The hub of a folding lamp stand holds three legs at the foot of the column. Taking the column's axis and the level of the leg hinges as datum, the column is a 26 mm tube that ends 9 mm below that level and has a 4.2 mm cross hole at it, in line with the front leg; the hinges lie 37 mm out, 120 degrees apart, on 5 mm pins. The legs are 16 mm tubes running 6.5 mm past their pins, and they swing from straight up to 32 degrees from plumb below, where the hub must stop them. On a slippery floor each leg pulls on its pin with about 135 N, and together they try to draw the hub off the tube with 370 N. Yearly need: 20,000.

The hub is one injection moulding in PA6-GF30: a ring round the tube with three pairs of ears. The ears start 3.1 mm thick and leave at least 16.4 mm for a leg. Each takes half the pin load, under 5 MPa of bearing pressure.

The ring is closed below by a 3 mm floor on which the tube stands. An M4 bolt through hub and tube takes the 370 N; its head seats on a solid block between the front ears, clear of the leg's tail.

A floor also joins each pair of ears. Its outer end is cut to the slope of a leg at 32 degrees, so the tube lands on a face instead of an edge. The leg's tail sweeps a 10.3 mm circle about its pin, and the floor stays outside it. The hinge holes are drilled after moulding, so they need no cores across the ears.

The part in CadQuery (millimetres):

```python
"""Hub."""

import cadquery as cq
from math import cos, radians, sin, tan

DRAFT = 0.6
SLOPE = tan(radians(DRAFT))
PLAY = 0.2  # on moulded running fits
LEG_ANGLES = (-90, 30, 150)
LEG_D = 16
SPLAY = 32  # from plumb, at the narrowest stance
PIVOT_D = 5
RING_WALL, LUG_W, WEB = 3.5, 22.5, 3
HUB_R, HUB_UP, HUB_DOWN, HUB_EAR = 37, 9, 12, 3.1
STOP_H, STOP_RAMP = 1.6, 3.5  # the floor's end lies outside the circle that the leg's tail sweeps
HUB_PAD = 17  # seats of the cross bolt
TUBES = ((26, 1), (22, 0.7), (19, 0.7), (16, 1))  # diameter, wall
COLUMN_D = TUBES[0][0]
SIN, COS = sin(radians(SPLAY)), cos(radians(SPLAY))


def block(at, w, h, rise, taper=DRAFT):
    """A drafted block on a base of w x h; a negative rise goes down, a negative taper widens."""
    less = 2 * abs(rise) * tan(radians(taper))
    return (
        cq.Workplane("XY", origin=at)
        .rect(w, h)
        .workplane(offset=rise)
        .rect(w - less, h - less)
        .loft(ruled=True)
    )


def three_lugs(reach, nose, up, down, ear, web):
    """A ring round the column with a pair of ears for each leg, on a floor whose end runs up through the points of web."""
    r, root, apart = COLUMN_D / 2 + RING_WALL, 9, LUG_W - ear + 0.1
    lug = (
        cq.Workplane("XZ")
        .polyline([(root, WEB - down), (root, -down), *web])
        .close()
        .extrude(apart / 2, both=True)
    )
    for y in (-apart / 2, apart / 2):
        lug = lug.union(
            block(((root + reach + nose) / 2, y, -down), reach + nose - root, ear, up + down)
            .edges(">Z")
            .edges(">X")
            .fillet(nose - 3)
        )
    ring = cq.Workplane(
        obj=cq.Solid.makeCone(r, r - (up + down) * SLOPE, up + down, pnt=cq.Vector(0, 0, -down))
    )
    for angle in LEG_ANGLES:
        ring = ring.union(lug.rotate((0, 0, 0), (0, 0, 1), angle))
    return ring


drilled = True

stop = [(HUB_R - (LEG_D / 2 + z * SIN) / COS, z) for z in (-HUB_DOWN, STOP_H - HUB_DOWN)]  # the open leg lies on the floor's end
ramp = (stop[1][0] - STOP_RAMP, WEB - HUB_DOWN)
bore = cq.Workplane(
    obj=cq.Solid.makeCone(
        (COLUMN_D + PLAY) / 2,
        COLUMN_D / 2 + 2 * PLAY,
        HUB_UP + HUB_DOWN - WEB,
        pnt=cq.Vector(0, 0, WEB - HUB_DOWN),
    )
)
hub = (
    three_lugs(HUB_R, 9, HUB_UP, HUB_DOWN, HUB_EAR, [*stop, ramp])
    .union(block((0, 0, -HUB_DOWN), 9, 2 * HUB_PAD + 0.14, HUB_DOWN + 5))
    .cut(bore)
    .cut(cq.Workplane("XZ").circle(2.1).extrude(HUB_PAD + 0.5, both=True))
)
if drilled:
    pivot = (
        cq.Workplane("XZ")
        .center(HUB_R, 0)
        .circle((PIVOT_D + PLAY) / 2)
        .extrude((LUG_W + 2) / 2, both=True)
    )
    for angle in LEG_ANGLES:
        hub = hub.cut(pivot.rotate((0, 0, 0), (0, 0, 1), angle))

result = hub
```
